- Encloses the +x half of a vacuum gripper and lets its air in and out. Datum: gripper's centre, z = 0 at the cup lips.
- Cup plate: 469 x 173 mm, corners rounded to 14 mm, top at z 57, with a lid to z 59. Top plate: 136 mm square, corners rounded to 10.5 mm, flush at z 128.
- M4 button-head screws from above at (19.5, ±76.5) onto the lid and (227.5, ±81) onto the plate.
- Inside: vacuum generator to x 102, y ±48, z 115. Two 19 mm silencers at y ±12, z 78 end at x 207.5 and blow toward +x.
- Air fitting, 19 mm round, on y 0, z 105, to x 126, with a 16 mm release collar to x 129 that must stay within reach. Its elbow, 19 mm thick, turns at x 140 toward +y, 28 degrees above level. The elbow's 15 mm leg must draw out toward +x with the cover on.
- Another cover meets it at x = 0.
- Room: x to 245, y ±97, z to 128.
- 200 a year.

Silencers and inlet decide this shape. The roof slopes down at 23 degrees from x 83, and by x 171 its inside would touch the silencers. A hood rises there, with 2.5 mm of air round them, and ends in a front wall with two 10 mm outlets. A scoop in front keeps the jets clear of the slope.

At the inlet, a cowl surrounds the round fitting with 1 mm to spare. The elbow sits in a window about 24 x 43 mm. A 15.6 mm dip in the window's lip lets the 15 mm leg slide straight out.

The shell is injection-moulded ABS with a 2.5 mm wall. The cowl is 2 mm, and under the dip the window's lip thins to 0.8 mm. At this volume its mould costs less per cover than printing would. End wall and hood front have 3 degrees of draft, and the sides lean 10. The two outlets lie across the draw, so they are drilled after moulding. Ribs are 1.5 mm. The M4 screws pass through 5 mm holes, so the plastic can grow over the metal plate.

CAD program (CadQuery, mm):

```python
"""Zone 2 cover."""

import math
import cadquery as cq

LEAD = 0.5  # edges of a screw well less than this above its seat stay sharp
PLATE_Z = 57
LID_T = 2
DECK_Z = PLATE_Z + LID_T
COVER_X, COVER_Y, SKIRT_Z, TOP_Z, SEAM = 238.5, 91, 52.5, 128, 0.3
SHOULDER_X, SLOPE, LEAN = 83, 23.2, 10
SHOULDER_R, EDGE_R, CORNER_R, TIP_R = 40, 10, 17, 2
WALL, COVER_RIB_W, COVER_RIB_Y, COVER_RIB_H, RIB_NOSE, TIE_W, RIM_X, ROOT_R = 2.5, 1.5, 60, 5, 30, 2.2, 32, 0.8
DRAFT, RIB_DRAFT = 3, 0.5  # on upright walls, and on ribs and screw wells
SEAM_SCREW, SCALLOP_D, WELL_R = (19.5, 76.5), 10, 0.5
SEAM_SEAT_Z, COVER_HOLE = DECK_Z + 2, 5  # the holes let the covers grow with heat
CORNER_SCREW, CORNER_BORE, CORNER_SEAT_Z = (227.5, 81), 8.5, 60.5
HOOD_X, HOOD_R, HOOD_BLEND, HOOD_EDGE_R, OUTLET_D = 211.5, 14.5, 3, 2, 10
EJECTOR_Y, EJECTOR_Z = 12, 78
APRON_X, APRON_Y, APRON_SLOPE = 235, 30, 9
INLET_X = 140
INLET_Z = 105
COWL_X, COWL_R, COWL_WALL, WINDOW_X, WINDOW_Y, WINDOW_R = 126.5, 12.5, 2, 151.5, 22, (8, 11)
TROUGH_D = 15.6  # a dip in the window's lip, through which the elbow is drawn out of its fitting
TOP_W = 136
SUPPORT_XY = 57.5
TOP_R = TOP_W / 2 - SUPPORT_XY
TOP_T = 10
HOSE_INSERT = 20
BLOCK_X = 102
SIDES = (-1, 1)


def sin(degrees):
    return math.sin(math.radians(degrees))


def cos(degrees):
    return math.cos(math.radians(degrees))


def tan(degrees):
    return math.tan(math.radians(degrees))


def facing(point, normal):
    """A workplane on a face, with z along the face's normal."""
    return cq.Workplane(cq.Plane(point, normal=normal))


def downward(x, y, z):
    """A level workplane that extrudes down."""
    return cq.Workplane(cq.Plane((x, y, z), (1, 0, 0), (0, 0, -1)))


def beyond(plane):
    """All the space on the side of a plane to which its normal points."""
    return cq.Workplane(plane).rect(1000, 1000).extrude(1000)


def one_side(part):
    """The half of a symmetric part at negative y."""
    return part.cut(beyond(cq.Plane((0, 0, 0), normal=(0, 1, 0))))


def slope_z(x, wall=0):
    return TOP_Z - (x - SHOULDER_X) * tan(SLOPE) - wall / cos(SLOPE)


def side_y(z, wall=0):
    return COVER_Y - (z - SKIRT_Z) * tan(LEAN) - wall / cos(LEAN)


COVER_BOSSES = [(SEAM_SCREW, SCALLOP_D, DECK_Z, SEAM_SEAT_Z), (CORNER_SCREW, CORNER_BORE, PLATE_Z, CORNER_SEAT_Z)]  # place, well, foot, screw seat


def leaning_walls(low, wall):
    high = TOP_Z + WALL
    return (
        cq.Workplane("YZ")
        .polyline([(-side_y(low, wall), low), (side_y(low, wall), low), (side_y(high, wall), high), (-side_y(high, wall), high)])
        .close()
    )


def roof(wall):
    """Flat top, shoulder and slope, with the round edges along both sides."""
    low, far = SKIRT_Z - 3 * EDGE_R, COVER_X + 2 * EDGE_R
    return (
        cq.Workplane("XZ", origin=(0, 2 * COVER_Y, 0))
        .polyline([(0, low), (far, low), (far, slope_z(far, wall)), (SHOULDER_X - wall * tan(SLOPE / 2), TOP_Z - wall), (0, TOP_Z - wall)])
        .close()
        .extrude(4 * COVER_Y)
        .faces(">Z")
        .edges(">X")
        .fillet(SHOULDER_R - wall)
        .intersect(leaning_walls(low, wall).extrude(far))
        .edges()
        .filter(lambda e: e.BoundingBox().xlen > 1 and e.positionAt(0.5).z > SKIRT_Z)
        .fillet(EDGE_R - wall)
    )


def cover_body(wall):
    """The outside of a cover, or with a wall the room in it."""
    end = cq.Plane((COVER_X - wall, 0, SKIRT_Z), normal=(cos(DRAFT), 0, sin(DRAFT)))
    body = (
        leaning_walls(SKIRT_Z - wall, wall)
        .extrude(COVER_X + WALL)
        .cut(beyond(end))
        .faces(">X")
        .edges()
        .filter(lambda e: e.BoundingBox().zlen > 1)
        .fillet(CORNER_R - wall)
        .intersect(roof(wall))
    )
    half = one_side(body).faces(">X").edges(">Z").fillet(max(TIP_R - wall, ROOT_R))
    return half.union(half.mirror("XZ"))


def hood_front(wall):
    return cq.Plane((HOOD_X - wall, 0, EJECTOR_Z), normal=(cos(DRAFT), 0, sin(DRAFT)))


def hood(wall, end):
    """The exhaust hood from the window to x = end."""
    half, top = EJECTOR_Y + HOOD_R - wall, EJECTOR_Z + HOOD_R - wall
    return (
        cq.Workplane("YZ", origin=(WINDOW_X, 0, 0))
        .polyline([(s * (half + (EJECTOR_Z - z) * tan(DRAFT)), z) for s, z in ((-1, DECK_Z), (1, DECK_Z), (1, top), (-1, top))])
        .close()
        .extrude(end - WINDOW_X)
        .edges("|X")
        .edges(">Z")
        .fillet(HOOD_R - wall)
    )


def apron(wall):
    """The scoop in front of the exhaust outlets, or with a wall what the room loses to it."""
    floor = cq.Plane((APRON_X, 0, slope_z(APRON_X) - wall), normal=(sin(APRON_SLOPE), 0, cos(APRON_SLOPE)))
    scoop = (
        cq.Workplane("YZ", origin=(COVER_X + WALL, 0, 0))
        .polyline([(s * (APRON_Y + wall + (z - DECK_Z) * tan(DRAFT)), z) for s, z in ((-1, SKIRT_Z), (1, SKIRT_Z), (1, INLET_Z), (-1, INLET_Z))])
        .close()
        .extrude(WINDOW_X - COVER_X)
        .intersect(beyond(hood_front(wall)))
        .intersect(beyond(floor))
    )
    if not wall:
        scoop = scoop.edges().filter(lambda e: e.positionAt(0.5).x < COVER_X and e.positionAt(0.5).z < INLET_Z - 1).fillet(TIP_R)
    return scoop


def on_slope(part, x0, x1):
    """The edges between x0 and x1 at which something rises from the middle of the slope."""

    def rises(edge):
        p = edge.positionAt(0.5)
        return abs(p.z - slope_z(p.x)) < 1e-3 and x0 < p.x < x1 and abs(p.y) < APRON_Y

    return part.edges().filter(rises)


def hooded_body():
    """The outside of zone 2's cover, with the exhaust hood, and the cowl and window at the air inlet."""
    above = INLET_Z + COWL_R + 1
    sunk = above - slope_z(WINDOW_X, 2 * WALL)
    front = hood_front(0)

    hooded = cover_body(0).union(hood(0, HOOD_X + 2 * HOOD_BLEND))
    hooded = on_slope(hooded, WINDOW_X, HOOD_X + HOOD_BLEND).fillet(HOOD_BLEND)
    hooded = (
        hooded.cut(apron(0))
        .edges()
        .filter(lambda e: abs(front.toLocalCoords(e.positionAt(0.5)).z) < 1e-3 and e.positionAt(0.5).z > EJECTOR_Z)
        .fillet(HOOD_EDGE_R)
    )

    cowl = facing((COWL_X + 2 * WALL, 0, INLET_Z), (1, 0, 0)).circle(COWL_R).extrude(BLOCK_X - INLET_X)
    hooded = on_slope(hooded.union(cowl), BLOCK_X, COWL_X + WALL).fillet(HOOD_BLEND)

    window = (
        cq.Sketch()
        .rect(WINDOW_X - COWL_X, 2 * WINDOW_Y)
        .vertices(">X")
        .fillet(WINDOW_R[1])
        .reset()
        .vertices("<X")
        .fillet(WINDOW_R[0])
        .reset()
    )
    hooded = hooded.cut(downward((COWL_X + WINDOW_X) / 2, 0, above).placeSketch(window).extrude(sunk, taper=DRAFT))
    return hooded.cut(facing((INLET_X, 0, INLET_Z), (-1, 0, 0)).circle(TROUGH_D / 2).extrude(-HOSE_INSERT))


def hooded_room():
    return (
        cover_body(WALL)
        .union(hood(WALL, HOOD_X))
        .cut(apron(WALL))
        .union(facing((INLET_X, 0, INLET_Z), (1, 0, 0)).circle(COWL_R - COWL_WALL).extrude(BLOCK_X - INLET_X))
    )


def flared(point, d, height):
    """A round boss or well that widens upward."""
    return cq.Solid.makeCone(d / 2, d / 2 + height * tan(RIB_DRAFT), height, pnt=cq.Vector(*point))


def cover_fittings():
    # Screw bosses, ribs and the rim round the top plate
    rim = SEAM + COVER_RIB_W
    rib_l = (HOOD_X - SHOULDER_X) / cos(SLOPE)
    nose = cq.Plane((SHOULDER_X, 0, TOP_Z), normal=(cos(RIB_NOSE), 0, sin(RIB_NOSE)))
    rib = (
        cq.Workplane(cq.Plane((SHOULDER_X, COVER_RIB_Y, TOP_Z), (cos(SLOPE), 0, -sin(SLOPE)), (-sin(SLOPE), 0, -cos(SLOPE))))
        .center(rib_l / 2, 0)
        .rect(rib_l, COVER_RIB_W)
        .extrude(WALL + COVER_RIB_H, taper=2 * RIB_DRAFT)
        .intersect(beyond(nose))  # the ribs' upper ends run out, so that the core draws
    )
    fittings = rib.union(rib.mirror("XZ"))

    for (x, y), d, foot, _ in COVER_BOSSES:
        for s in SIDES:
            fittings = fittings.union(flared((x, s * y, foot), d + 2 * COVER_RIB_W, TOP_Z - foot))

    rim_end = TOP_W / 2 + rim
    rim_sketch = cq.Sketch().rect(rim_end - RIM_X, 2 * rim_end).vertices(">X").fillet(TOP_R + rim).reset()
    fittings = fittings.union(
        downward((RIM_X + rim_end) / 2, 0, TOP_Z).placeSketch(rim_sketch).extrude(WALL + COVER_RIB_H, taper=RIB_DRAFT)
    )

    for s in SIDES:  # ties each long boss to the side wall
        fittings = fittings.union(
            downward(SEAM_SCREW[0], s * COVER_Y, TOP_Z)
            .rect(TIE_W, 2 * (COVER_Y - SEAM_SCREW[1]))
            .extrude(TOP_Z - DECK_Z - WALL, taper=RIB_DRAFT)
        )
    return fittings.intersect(cover_body(WALL / 2))


def cover_outside():
    """All that shows of the cover, with the wells of its screws; it is drawn toward +x."""
    outside = hooded_body()
    for (x, y), d, foot, seat in COVER_BOSSES:
        for s in SIDES:
            outside = outside.cut(flared((x, s * y, seat), d, TOP_Z - foot))

        def well_mouth(edge):
            p = edge.positionAt(0.5)
            off_well = math.hypot(p.x - x, abs(p.y) - y) - d / 2 - (p.z - seat) * tan(RIB_DRAFT)
            return edge.geomType() != "LINE" and p.z > seat + LEAD and abs(off_well) < 1e-3

        outside = outside.edges().filter(well_mouth).fillet(WELL_R)
    return outside.intersect(beyond(cq.Plane((SEAM / 2, 0, 0), normal=(1, 0, 0))))


def cover():
    half_room = one_side(hooded_room()).cut(cover_fittings())
    room = half_room.union(half_room.mirror("XZ"))
    top_plate = cq.Sketch().rect(TOP_W + 2 * SEAM, TOP_W + 2 * SEAM).vertices().fillet(TOP_R + SEAM).reset()
    shell = (
        cover_outside()
        .cut(room)
        .cut(downward(0, 0, TOP_Z).placeSketch(top_plate).extrude(TOP_T, taper=-RIB_DRAFT))
    )
    for (x, y), _, foot, seat in COVER_BOSSES:
        for s in SIDES:
            shell = shell.cut(facing((x, s * y, seat), (0, 0, 1)).circle(COVER_HOLE / 2).extrude(foot - seat))
    return shell


shell = cover()
for s in SIDES:
    shell = shell.cut(facing((HOOD_X + 1, s * EJECTOR_Y, EJECTOR_Z), (1, 0, 0)).circle(OUTLET_D / 2).extrude(-2 * WALL))

result = shell
```
